In a connector that sums three solar strings, one contact lies on the outlet's axis. It receives a string at one end and offers the outlet's 4 mm pin at the other. Zero is the busbar's front face; plus is toward the inlet.

- Busbar: 1.5 mm thick, 5.4 mm hole, bringing 20 A from the other strings. Free height behind it is 2.5 mm.
- Inlet: the contact enters through a 9 mm hole in the housing floor. The nose's bore narrows to 5.4 mm and ends at 41.9 mm. The incoming 4 mm pin reaches 34.5 mm and touches a spring band, 8.5 mm long and 4.55 mm across, that must be retained.
- Outlet: the pin passes a 4.6 mm hole and a 4.3 mm guide, and ends at -42.5 mm. It carries 30 A into a mating spring contact.
- Up to 50 N along the axis at either end.
- -40 to +90 °C; no soldering.
- 200,000 a year.

Sleeve and outlet pin are one piece, so the inlet string's 10 A crosses no joint between them. The other 20 A enters from the busbar through the riveted joint. The 4 mm pin has 12.6 mm², which gives 2.4 A/mm² at the full 30 A.

It is cold headed from C260 brass, ductile enough to rivet, and tinned. The wire is 5.3 mm, the size of the barrel. It keeps that size through the busbar and is extruded down to 4 mm for the pin. The shank swells to fill the 5.4 mm hole, and a hollow punch passes over the pin to form a head 6.8 mm across and 1 mm high round its root. An 8.5 mm collar on the other face takes the blow, and later any push from the inlet; the head takes the pull.

The pin's tip is rounded by 1.5 mm so that it opens the mating spring gently. At the inlet end, a 4.55 mm bore holds the spring band between a step and a rolled lip. A cross hole near the bottom of that blind bore drains the plating bath.

The part in FreeCAD (millimetres):

```python
"""Middle sleeve contact. It runs on through the busbar as the socket's pin; a hollow punch rivets the shank round the pin's root."""

import math

import FreeCAD as App
import Part
from FreeCAD import Vector

EDGE = 0.3
LOBE_L = 13
CHAMBER_L = 3
NECK_L = 13
SHOULDER = 13
NOSE_L = 22.5
ENTRY_L = 3.6
TIP = SHOULDER + NOSE_L
SOCKET_L = 38
BAR_T = 1.5
CONTACT_COLLAR_D, CONTACT_COLLAR_L = 8.5, 3
MIDDLE_HOLE, MIDDLE_HEAD_D, MIDDLE_HEAD_H = 5.4, 6.8, 1
SLEEVE_D, SLEEVE_BORE, SLEEVE_DEPTH, END_PLAY = 5.3, 4.15, 12, 0.4
LIP_L, FLOOR_CONE, DRAIN_D = 0.5, 0.6, 1.5
SLEEVE_L = LOBE_L + TIP - ENTRY_L - END_PLAY - CHAMBER_L
DRAIN_AT = SLEEVE_L - SLEEVE_DEPTH + 1
BAND_D = 4.55
BAND_L = 8.5
BAND_PLAY = 0.2
BAND_AT = SLEEVE_L - LIP_L - BAND_PLAY - BAND_L
PIN_D, PIN_SETBACK, PIN_TIP_R = 4, 11.5, 1.5
PIN_L = CHAMBER_L + NECK_L + SOCKET_L - PIN_SETBACK


def turned(*corners):
    """A round solid about Z through corners (diameter, z), or (diameter, z, blend radius)."""
    corners = [(0, corners[0][1]), *[corner for corner in corners if corner[0]], (0, corners[-1][1])]
    points = [Vector(d / 2, 0, z) for d, z, *_ in corners]
    edges = []
    at = points[0]
    for before, corner, point, after in zip(points, corners[1:], points[1:], points[2:]):
        if len(corner) == 3:
            radius = corner[2]
            back = (before - point).normalize()
            onward = (after - point).normalize()
            half_angle = back.getAngle(onward) / 2
            setback = radius / math.tan(half_angle)
            start, end = point + back * setback, point + onward * setback
            middle = point + (back + onward).normalize() * (radius / math.sin(half_angle) - radius)
            edges.append(Part.LineSegment(at, start).toShape())
            edges.append(Part.Arc(start, middle, end).toShape())
            at = end
        else:
            edges.append(Part.LineSegment(at, point).toShape())
            at = point
    edges.append(Part.LineSegment(at, points[-1]).toShape())
    edges.append(Part.LineSegment(points[-1], points[0]).toShape())
    return Part.Face(Part.Wire(edges)).revolve(Vector(0, 0, 0), Vector(0, 0, 1), 360)


def sleeve(lip_bore):
    """The corners of a contact from its collar to the mouth, and back down its bore."""
    lip, floor = SLEEVE_L - LIP_L, SLEEVE_L - SLEEVE_DEPTH
    return [(CONTACT_COLLAR_D, 0), (CONTACT_COLLAR_D, CONTACT_COLLAR_L - EDGE), (CONTACT_COLLAR_D - 2 * EDGE, CONTACT_COLLAR_L),
            (SLEEVE_D + 2 * EDGE, CONTACT_COLLAR_L), (SLEEVE_D, CONTACT_COLLAR_L + EDGE), (SLEEVE_D, lip),
            (lip_bore + SLEEVE_D - BAND_D, SLEEVE_L), (lip_bore, SLEEVE_L), (BAND_D, lip), (BAND_D, BAND_AT),
            (SLEEVE_BORE, BAND_AT), (SLEEVE_BORE, floor), (0, floor - FLOOR_CONE)]


def rivet(hole, head_d, head_h):
    """The corners of a shank as riveted: it has swollen to fill the busbar's hole, and is headed behind it."""
    return [(head_d, -BAR_T - head_h, head_h / 2), (head_d, -BAR_T), (hole, -BAR_T), (hole, 0)]


tail = [(PIN_D, -PIN_L, PIN_TIP_R), (PIN_D, -BAR_T - MIDDLE_HEAD_H), *rivet(MIDDLE_HOLE, MIDDLE_HEAD_D, MIDDLE_HEAD_H)]
lip_bore = SLEEVE_BORE

rod = turned(*tail, *sleeve(lip_bore))
drain = Part.makeCylinder(DRAIN_D / 2, 2 * SLEEVE_D, Vector(0, -SLEEVE_D, DRAIN_AT), Vector(0, 1, 0))

result = rod.cut(drain)
Part.show(result)
```
